- One of two upright walls that join a drone's main plate to the battery tray and landing gear below, and give the body its model-helicopter look.
- Datum: y rearward from the front motor line, z up from the floor.
- Main plate: z = 149.5 to 153.5, with a 3.2 mm wide slot open from y = 88 to 234 for this wall.
- M3 screws into blocks on the inner side, at (y, z) = (10, 86), (110, 86), (43.3, 144.5) and (220, 144.5). A tail brace is screwed on at (154, 88.5).
- The landing gear's deck lies below, its top at z = 81.
- Hands must reach the battery strap (y = 18 to 38, z = 90 to 116) and the battery plug (y = 94 to 108, z = 134) from the side.
- Heavy landing: 19 N a wall. Outdoors.
- 200 a year.

The wall is routed from 3 mm phenolic laminate, which suits the 3.2 mm slot. It is flat and the same for left and right, so one program cuts both.

From y = 90 to 232 it rises through the main plate as a curved hump up to z = 183.5. The sheet is continuous above and below the plate, so it works as a rib against bending along the body, and it gives the outline of a helicopter's frame.

The large window reaches from about y = 67 to 195 and up to z = 139, so fingers can pull the battery plug. The front window opens on the strap. Between them stands a post about 24 mm wide at mid-height. In direct compression 19 N gives it well under 1 MPa, so access sets the windows. Bending in a tail-low landing is to be tested.

The lower edge is at z = 81.5, half a millimetre above the deck. Window corners have a 2 mm radius, which a small router bit can follow.

CAD program (OpenSCAD, mm):

```openscad
// Side frame. Drawn flat: x is the craft's y, and y its z.

$fn = 96;

M3_CLEAR = 3.4;
CUTTER_R = 1.6; // inside corners of the routed plates
ARM_Z = 162.5;
PIVOT_X = 75;
PIVOT_Y = 24;
SWEEP = 7;
SLEEVE_H = 16;
WASHER_T = 1;
STOP_X = 16;
STOP_OFFSET = 12;
PLATE_T = 4;
FRAME_T = 3;
PLATE_GAP = SLEEVE_H + 2 * WASHER_T;
MAIN_TOP = ARM_Z - PLATE_GAP / 2;
MAIN_Z = MAIN_TOP - PLATE_T;
SPINE_END = 261;
HUMP_FROM = 90;
HUMP_TO = 232;
FRAME_BOTTOM = 81.5;
FRAME_NOSE = [[HUMP_FROM, 183.5], [HUMP_FROM, MAIN_Z], [27, MAIN_Z], [-8, 112], [-8, 92], [-3, FRAME_BOTTOM]]; // from the top of the hump's front down to the lower edge
FRAME_HEEL = [[137, FRAME_BOTTOM], [161.5, 84.5], [161.5, 91], [150, 95]];
FRAME_STRUT = [[176, 112.5], [205, 124.5]];
FRAME_TAIL = [[228, 129], [SPINE_END, 129], [SPINE_END, MAIN_Z], [HUMP_TO, MAIN_Z], [HUMP_TO, 154.5]];
FRAME_HUMP = [160, 174.7];
FRAME_WINDOWS = [
    [[66.5, 139], [74.5, 102.5], [115, 91], [127, 90.5], [200, 139]],
    [[6, 91.5], [53, 91], [43, 135], [26, 135], [3, 109]],
    [[233, 133.5], [255, 133.5], [255, 145], [233, 145]],
    [[128, 158], [156, 158], [142, 171]],
];
TRAY_SCREWS = [10, 110];
TRAY_SCREW_Z = 86;
BLOCK_H = 10;
SIDE_SCREW_Z = MAIN_Z - BLOCK_H / 2;
SADDLE_YS = [220, 253];
BRACE_FRONT = [154, 88.5];

// The y of a point at x that lies offset behind the axis of the open arm.
function behind_arm(x, offset) =
    PIVOT_Y + (PIVOT_X - x) * tan(SWEEP) + offset / cos(SWEEP);

STOP_Y = behind_arm(STOP_X, STOP_OFFSET);
SIDE_SCREWS = [
    for (y = TRAY_SCREWS) [y, TRAY_SCREW_Z],
    [STOP_Y, SIDE_SCREW_Z],
    [SADDLE_YS[0], SIDE_SCREW_Z],
];

// Points of the arc from a through m to b, shorter than a half circle.
function arc(a, m, b, steps = 48) =
    let (
        p = m - a,
        q = b - a,
        turn = p.x * q.y - p.y * q.x,
        centre = a + [q.y * (p * p) - p.y * (q * q), p.x * (q * q) - q.x * (p * p)] / (2 * turn),
        r = norm(a - centre),
        start = atan2(a.y - centre.y, a.x - centre.x),
        sweep = sign(turn) * 2 * asin(norm(q) / (2 * r))
    )
    [for (i = [0:steps]) centre + r * [cos(start + sweep * i / steps), sin(start + sweep * i / steps)]];

// Points that round the outer corner i of a counterclockwise path.
function rounded(path, i, r, steps = 24) =
    let (
        corner = path[i],
        u = (path[i - 1] - corner) / norm(path[i - 1] - corner),
        v = (path[i + 1] - corner) / norm(path[i + 1] - corner),
        half = acos(u * v) / 2,
        centre = corner + (u + v) / norm(u + v) * r / sin(half),
        from = corner + u * r / tan(half) - centre,
        start = atan2(from.y, from.x),
        sweep = 180 - 2 * half
    )
    [for (k = [0:steps]) centre + r * [cos(start + sweep * k / steps), sin(start + sweep * k / steps)]];

module outline() {
    lower = concat(FRAME_NOSE, FRAME_HEEL);
    // the cutter rounds the inside corners
    offset(r = -CUTTER_R) offset(delta = CUTTER_R)
        polygon([
            FRAME_NOSE[1],
            FRAME_NOSE[2],
            for (i = [3:5]) each rounded(lower, i, 3),
            FRAME_HEEL[0],
            for (i = [7:8]) each rounded(lower, i, 3),
            each arc(FRAME_HEEL[3], FRAME_STRUT[0], FRAME_STRUT[1]),
            for (i = [0:3]) FRAME_TAIL[i],
            each arc(FRAME_TAIL[4], FRAME_HUMP, FRAME_NOSE[0]),
        ]);
}

module windows() {
    for (corners = FRAME_WINDOWS)
        offset(r = 2) offset(delta = -2) polygon(corners);
}

linear_extrude(FRAME_T)
    difference() {
        outline();
        windows();
        for (p = [each SIDE_SCREWS, BRACE_FRONT])
            translate(p) circle(d = M3_CLEAR);
    }
```
